Between a gearbox shaft and a 58 mm robot wheel we need a coupling piece. Distances run outward along the shaft from the motor bracket's face.

The shaft is 3.97 mm in diameter and ends at 10.5 mm, with a flat 1.5 mm off the axis over its last 6 mm. Its tip tapers to 3.4 mm over the last 0.8 mm. A circlip on it ends at 3.15 mm. Two fixed screw heads, 8.5 mm off the axis, stand 2.4 mm high, and the shaft can float inward by 0.15 mm.

The wheel's entry is a round bore of 10.5 mm from 9.5 to 14 mm. Behind it is a hexagonal socket, 7.2 mm across flats at least, narrowing to 6.94 mm over the last 7 mm before its floor at 27.5 mm. The socket's corners are rounded to 0.6 mm. An M3 screw comes through that floor from outside and reaches 9 mm in.

The wheel carries 16 N and up to 0.93 N m. The wheel must come off without disturbing the shaft. 9,000 a year.

The hub grips the flat at one end and drives the hexagon at the other. It is turned from 6061 bar, with the hexagon milled and a cross hole drilled and tapped.

The 4 mm bore is 7.2 mm deep, the last 0.5 mm of it at 3.8 mm, and stops on the shaft's tip. That fixes the hub's inner end at 3.3 mm: 0.15 mm past the circlip, and 0.9 mm clear of the screw heads, or 0.75 mm at full float.

The collar is 13 mm across, so an M3 × 5 set screw resting on the flat ends flush (1.5 + 5 = 6.5 mm). A stall puts roughly 0.93 N m / 1.1 mm = 850 N on that screw, which has 4.5 mm of thread.

A 10.3 mm journal enters the wheel's bore. The hexagon is 7 mm across flats, 0.06 mm tight in its seat, with corners turned down to 7.8 mm to clear the socket's rounded ones. The end is tapped M3, 10 mm deep, so one screw draws the wheel on, and with the screw out the wheel pulls off.

The part in CadQuery (millimetres):

```python
"""Hub. z = 0 at its inner end, 3.3 outward from the bracket's face, and +z points outward; the set screw points along +x.

The deck centre is the middle of the robot; the bracket's face lies 95 from it.
"""

import math

import cadquery as cq

WHEEL_R = 117  # deck centre to a wheel's mid-plane
BRACKET_T = 2
BRACKET_R = 95  # deck centre to the outer face
BOX_L = 22.5
BOX_R = BRACKET_R - BRACKET_T - BOX_L  # deck centre to the motor's face
LEAD_IN = 0.3  # entry chamfers
SHAFT_D = 4
SHAFT_OUT = 12.5
ROW_Z = 6.5
PILOT_D, PILOT_H, CORE_FLOOR = 10.3, 1.5, 2.5
HUB_R = 98.3  # deck centre to the hub's inner end
COLLAR_D, COLLAR_L, SET_SCREW_Z = 13, 6.1, 3.9
JOURNAL_L, HEX_AF = 4.4, 7
HUB_L = WHEEL_R + ROW_Z + PILOT_H - CORE_FLOOR - HUB_R
HEX_BLANK, HEX_CHAMFER = 7.8, 0.8
HUB_BORE_L = BOX_R + BOX_L + SHAFT_OUT - HUB_R  # the shaft's tip stops on the bore's flat floor, 0.9 before the hub would meet the mounting screws
HUB_PILOT_DRILL, REAMER_GAP = 3.8, 0.5
HUB_THREAD_L, HUB_DRILL_L = 10, 11.5
M3_PITCH = 0.5


def section(*points):
    """Half the section of a round piece, as (radius, z), to revolve about Z."""
    return cq.Workplane("XZ").polyline(points).close()


collar, journal, c, step = COLLAR_D / 2, PILOT_D / 2, LEAD_IN, COLLAR_L + JOURNAL_L
blank, bore, pilot, core = HEX_BLANK / 2, SHAFT_D / 2, HUB_PILOT_DRILL / 2, (3 - M3_PITCH) / 2
reamed = HUB_BORE_L - REAMER_GAP
half = section(
    (bore + c, 0), (collar - c, 0), (collar, c), (collar, COLLAR_L - c), (collar - c, COLLAR_L), (journal, COLLAR_L), (journal, step - c), (journal - c, step),
    (blank, step), (blank, HUB_L - HEX_CHAMFER), (blank - HEX_CHAMFER, HUB_L), (3 / 2, HUB_L), (3 / 2, HUB_L - HUB_THREAD_L), (core, HUB_L - HUB_THREAD_L),
    (core, HUB_L - HUB_DRILL_L), (0, HUB_L - HUB_DRILL_L - 0.6 * core), (0, HUB_BORE_L), (pilot, HUB_BORE_L), (pilot, reamed), (bore, reamed), (bore, c),
)
hex_cutter = (
    cq.Workplane("XY", origin=(0, 0, step))
    .circle(journal)
    .polygon(6, HEX_AF / math.cos(math.pi / 6))
    .extrude(HUB_L - step)
    .rotate((0, 0, 0), (0, 0, 1), 30)
)
set_screw = cq.Workplane("YZ", origin=(0, 0, SET_SCREW_Z)).circle(3 / 2).extrude(collar)  # M3
hub = half.revolve(360, (0, 0, 0), (0, 1, 0)).cut(hex_cutter).cut(set_screw)

result = hub
```
